- Purpose: keep dust and fingers out of a robot wheel's outer bearing and axle nut.
- Datum: the outer face of the bearing, z pointing outward along the axle.
- Hub: 46.98 mm bore, 60 mm outside, ending at z 4.
- Bearing: its outer ring turns with the hub and fills the bore up to z 0.
- Axle nut: 32 mm across, from z 0 to 6. It stands still.
- Axle: 20 mm, ending at z 10. It stands still.
- The part turns with the hub at up to 35 rpm, and carries no load but a chance kick.
- A fitter must get it off to reach the nut, without marking the hub.
- 6 a year.

A cap that turns around a fixed axle must clear it everywhere, and there are only 4 mm of hub bore to hold on to.

I turn it from 6061-T6 bar. The plug is 47.06 mm, a 0.08 mm press in the hub's bore, and 4 mm long, so it ends against the bearing's outer ring. No screws are needed. Inside, a 42 mm recess clears the nut by 5 mm all round. It runs to z 13 less the 2 mm end wall, which leaves 1 mm to the end of the axle.

The rim matches the hub's 60 mm. Just under it, a groove 3 mm deep and 1.2 mm wide lies against the hub's end face. A thin blade goes in there and lifts the cap off. It levers on the hub's end face and would mark it, so the fitter first lays a strip of 0.3 mm steel shim on that face, which leaves 0.9 mm for the blade.

CAD program (CadQuery, mm):

```python
"""Hub cap. z runs outward along the axle from the robot's middle, so the bearing's outer face lies at z 262."""

import cadquery as cq

TIGHT = 0.02
CAP_FIT = 0.08
PRY_GROOVE = 3, 1.2  # depth and width, under the rim of a pressed cap
HUB_SEAT = 60
AXLE_BEARING_X = (195, 248)
AXLE_END = 272
HUB_END = 266
B6204 = (20, 47, 14)

AXLE_NUT_X, HUB_BORE = AXLE_BEARING_X[1] + B6204[2], B6204[1] - TIGHT

plug_r = (HUB_BORE + CAP_FIT) / 2
groove_r = HUB_SEAT / 2 - PRY_GROOVE[0]
rim_r = HUB_SEAT / 2
inner_r = 42 / 2
groove_top = HUB_END + PRY_GROOVE[1]
top = AXLE_END + 3
chamfer = 0.8
groove_chamfer = PRY_GROOVE[1] / 3

# Half section in (r, z)
section = [
    (inner_r + chamfer, AXLE_NUT_X),
    (plug_r - chamfer, AXLE_NUT_X),
    (plug_r, AXLE_NUT_X + chamfer),
    (plug_r, HUB_END),
    (groove_r - groove_chamfer, HUB_END),
    (groove_r, HUB_END + groove_chamfer),
    (groove_r, groove_top),
    (rim_r - chamfer, groove_top),
    (rim_r, groove_top + chamfer),
    (rim_r, top - chamfer),
    (rim_r - chamfer, top),
    (0, top),
    (0, AXLE_END + 1),
    (inner_r, AXLE_END + 1),
    (inner_r, AXLE_NUT_X + chamfer),
]

result = cq.Workplane("XZ").polyline(section).close().revolve(360, (0, 0, 0), (0, 1, 0))
```
